A rotary table turns on a 30 x 42 x 7 mm ball bearing that stands 4 mm out of the top of its housing, and this piece must hold the outer ring down so that it neither lifts nor creeps under 465 N of radial load. Taking the housing's top as datum, M3 threads wait at 25.75 mm radius, at 45 degrees and every 90 from there; the bearing's outer ring has a 38.2 mm inside diameter, and the turning table has a 33 mm hub through the middle and a 60 mm disc whose underside is at 7 mm. The setter reads the table's rim scale against this piece at four quarter positions, and the housing is 65 mm wide; 4,000 a year.

The retainer must bear on the bearing and not on the housing, so its underside stays 0.25 mm clear and the screws always clamp the outer ring. A lip 2.5 mm thick reaches in to 38.5 mm diameter, which covers the ring's face and clears the 33 mm hub.

It is a plain ring, turned from 6061-T6 tube, then drilled and marked on the mill and anodised. At 61 mm across it stands just outside the table's rim, so its four index lines meet the scale.

The top is at 6.5 mm, leaving 0.5 mm under the table. The M3 heads are sunk 3.3 mm and disappear beneath the disc. Under each head 2.95 mm of metal remains.

The model, in FreeCAD:

```python
"""Bearing retainer, right way up, with its underside on z = 0, which is 0.25 mm above the housing's top.
BODY_H, UPPER_Z, UPPER_TOP, RING_Z and RING_TOP are heights above the housing's underside."""

import math
import FreeCAD as App
import Part
from FreeCAD import Vector

CLEAR = {3: 3.4, 4: 4.5}
LEAD = 0.3  # lead-in at the mouths of holes
BODY_H = 37
FLANGE_ROOM_D = 38.5
UPPER = (30, 42, 7, 33.8, 38.2)  # 6806
UPPER_Z = 34
UPPER_TOP = UPPER_Z + UPPER[2]
RING_D, RING_TOP, RING_EDGE = 61, 43.5, 0.8
RING_Z = BODY_H + 0.25  # clear of the body, so that it always clamps the bearing
RING_SEAT_D = UPPER[1] + 0.04
RING_M = 3
RING_SCREW_R = 25.75
RING_SINK_D, RING_SINK_DEPTH = 6.5, 3.3
INDEX_LINES, INDEX_D, INDEX_DEPTH = 4, 1.587, 0.2


def polar(r, angle):
    return r * math.cos(math.radians(angle)), r * math.sin(math.radians(angle))


RING_HOLES = [polar(RING_SCREW_R, 45 + 90 * k) for k in range(4)]


def turned(outline):
    """A solid of revolution from (radius, length) corners."""
    points = [Vector(r, 0, z) for r, z in outline]
    face = Part.Face(Part.makePolygon(points + points[:1]))
    return face.revolve(Vector(0, 0, 0), Vector(0, 0, 1), 360)


def retainer_outline():
    r, seat, lip = RING_D / 2, RING_SEAT_D / 2, FLANGE_ROOM_D / 2
    h, deep = RING_TOP - RING_Z, UPPER_TOP - RING_Z
    return [(seat + LEAD, 0), (r - LEAD, 0), (r, LEAD), (r, h - RING_EDGE), (r - RING_EDGE, h), (lip + LEAD, h), (lip, h - LEAD), (lip, deep), (seat, deep), (seat, LEAD)]


h = RING_TOP - RING_Z
ring = turned(retainer_outline())
for x, y in RING_HOLES:
    ring = ring.cut(Part.makeCylinder(CLEAR[RING_M] / 2, h, Vector(x, y, 0)))
    ring = ring.cut(Part.makeCylinder(RING_SINK_D / 2, RING_SINK_DEPTH, Vector(x, y, h - RING_SINK_DEPTH)))
# Index lines
index = Part.makeCylinder(INDEX_D / 2, h, Vector(RING_D / 2 + INDEX_D / 2 - INDEX_DEPTH, 0, 0))
for k in range(INDEX_LINES):
    ring = ring.cut(index.rotated(Vector(0, 0, 0), Vector(0, 0, 1), k * 360 / INDEX_LINES))

result = ring.removeSplitter()
Part.show(result)
```
